Each tooth of a servo motor's stator takes a ready-wound coil, pushed on from outside. The coil needs a former that insulates it from the iron. Radii are from the motor's axis.

- Tooth: 7.6 mm wide, 90 mm long, between a shoe at 27.5 mm and the yoke at 41.4 mm.
- Neighbouring coils: a 0.25 mm film stands midway between teeth, which are 30° apart.
- Wire: 1.64 mm over its enamel, seven turns in the first layer at 1.7 mm pitch, wound under tension.
- A connection board rests on the former 10 mm beyond the iron at the rear; there the turns cross and room is short.
- The winding runs at about 100 °C on a 220 V supply; the material must not feed a flame.
- 240,000 a year.

Seven turns take 6 × 1.7 + 1.64 = 11.84 mm of a 13.9 mm deep slot. About 2 mm remains for both flanges, so the walls are 0.9 mm. Glass-filled, flame-retardant PBT moulds that thin and stands the heat.

The flanges widen toward the yoke and stop at the film. The outer one stands 10 mm beyond the iron and carries the board; the inner one stands 7 mm beyond. At the front the tube is round, so the wire turns straight over. At the rear it is square with 2.15 mm corners, which leaves more length for the crossings. A rib under each nose bears on the winder's mandrel when the wire pulls; on the tooth it stands 0.2 mm clear of the stack's end.

Two slides form the winding space. The other two mould halves meet half way up the bore, so its 0.6° draft opens both ways and the tooth has only 0.03 mm of play a side at the narrowest point.

The part in CadQuery (millimetres):

```python
"""Bobbin. Insulates a coil from tooth, shoe and yoke; its outer flange carries the connection board. Its x points to the front, its z from the shoe toward the yoke."""

from math import cos, radians, tan
import cadquery as cq

TEETH = 12
STACK_L = 90
TOOTH_W = 7.6
SHOE_BACK = 27.5
YOKE_AT = 41.4
BOBBIN_WALL, BOBBIN_PLAY, END_PLAY, BOBBIN_DRAFT, NOSE_R, GATE_LAND = 0.9, 0.03, 0.2, 0.6, 2.15, 0.6
CHEEK_H = 7
FENCE_H = 10
BARRIER_T = 0.25
HALF_PITCH = 180 / TEETH
BOBBIN_H, BOBBIN_SLOPE = YOKE_AT - SHOE_BACK - 2 * BOBBIN_PLAY, tan(radians(BOBBIN_DRAFT))
WINDING_L = STACK_L + 2 * END_PLAY  # of a turn's straight sides
BORE_SPARE = BOBBIN_H / 2 * BOBBIN_SLOPE


def tube_section(half_width, corner, z=0):
    """Round at the front, where the wire turns straight over; square at the rear, where the layers cross and room is short."""
    end = WINDING_L / 2
    return (
        cq.Workplane("XY", origin=(0, 0, z))
        .moveTo(-end, -half_width)
        .lineTo(end, -half_width)
        .threePointArc((end + half_width, 0), (end, half_width))
        .lineTo(-end, half_width)
        .tangentArcPoint((-end - corner, half_width - corner), relative=False)
        .lineTo(-end - corner, corner - half_width)
        .tangentArcPoint((-end, -half_width), relative=False)
        .close()
    )


def bobbin_bore():
    """The room for the tooth, narrowest half way up, where the mould's two cores meet. A rib under each nose stands over the stack's end."""
    levels = ((0, BORE_SPARE), (BOBBIN_H / 2, 0), (BOBBIN_H, BORE_SPARE))
    sections = [
        tube_section(TOOTH_W / 2 + BOBBIN_PLAY + spare, NOSE_R - BOBBIN_WALL - BORE_SPARE + spare, z).val()
        for z, spare in levels
    ]
    bore = cq.Workplane(obj=cq.Solid.makeLoft(sections, True))
    for x in (-(WINDING_L + TOOTH_W) / 2, (WINDING_L + TOOTH_W) / 2):
        sections = [
            cq.Workplane("XY", origin=(x, 0, z))
            .rect(TOOTH_W - 2 * spare, BOBBIN_WALL + 2 * (BORE_SPARE - spare))
            .val()
            for z, spare in levels
        ]
        bore = bore.cut(cq.Workplane(obj=cq.Solid.makeLoft(sections, True)), clean=False)
    return bore


def bobbin_reach(z):
    """How far a flange reaches to each side at that height: up to the barrier in the middle of the slot."""
    return (SHOE_BACK + z) * tan(radians(HALF_PITCH)) - BARRIER_T / 2 / cos(radians(HALF_PITCH))


BOBBIN_EDGE = bobbin_reach(BOBBIN_H - GATE_LAND)


def bobbin_outside():
    solid = tube_section(TOOTH_W / 2 + BOBBIN_PLAY + BORE_SPARE + BOBBIN_WALL, NOSE_R).extrude(BOBBIN_H)
    reach = bobbin_reach(BOBBIN_H)
    for z, proud, inward in ((0, CHEEK_H, 1), (BOBBIN_H, FENCE_H, -1)):  # the flanges taper toward both slides
        sections = []
        for y in (-reach, 0, reach):
            length = STACK_L + 2 * (proud - abs(y) * BOBBIN_SLOPE)
            thickness = BOBBIN_WALL + (bobbin_reach(z) - abs(y)) * BOBBIN_SLOPE
            section = cq.Sketch().push([(0, z + inward * thickness / 2)]).rect(length, thickness).reset()
            sections.append(section.moved(cq.Location((0, 0, y))))
        solid = solid.union(cq.Workplane("XZ").placeSketch(*sections).loft(ruled=True))
    side = [(bobbin_reach(-1), -1), (BOBBIN_EDGE, BOBBIN_H - GATE_LAND), (BOBBIN_EDGE, BOBBIN_H + 1)]
    solid = solid.intersect(
        cq.Workplane("YZ")
        .polyline(side + [(-y, z) for y, z in side[::-1]])
        .close()
        .extrude(STACK_L, both=True)
    )
    tube = solid.faces().filter(lambda f: f.BoundingBox().zlen > BOBBIN_H / 2)
    return tube.edges().filter(lambda e: e.BoundingBox().zlen < BOBBIN_WALL).fillet(BOBBIN_WALL / 2)


result = bobbin_outside().cut(bobbin_bore(), clean=False)
```
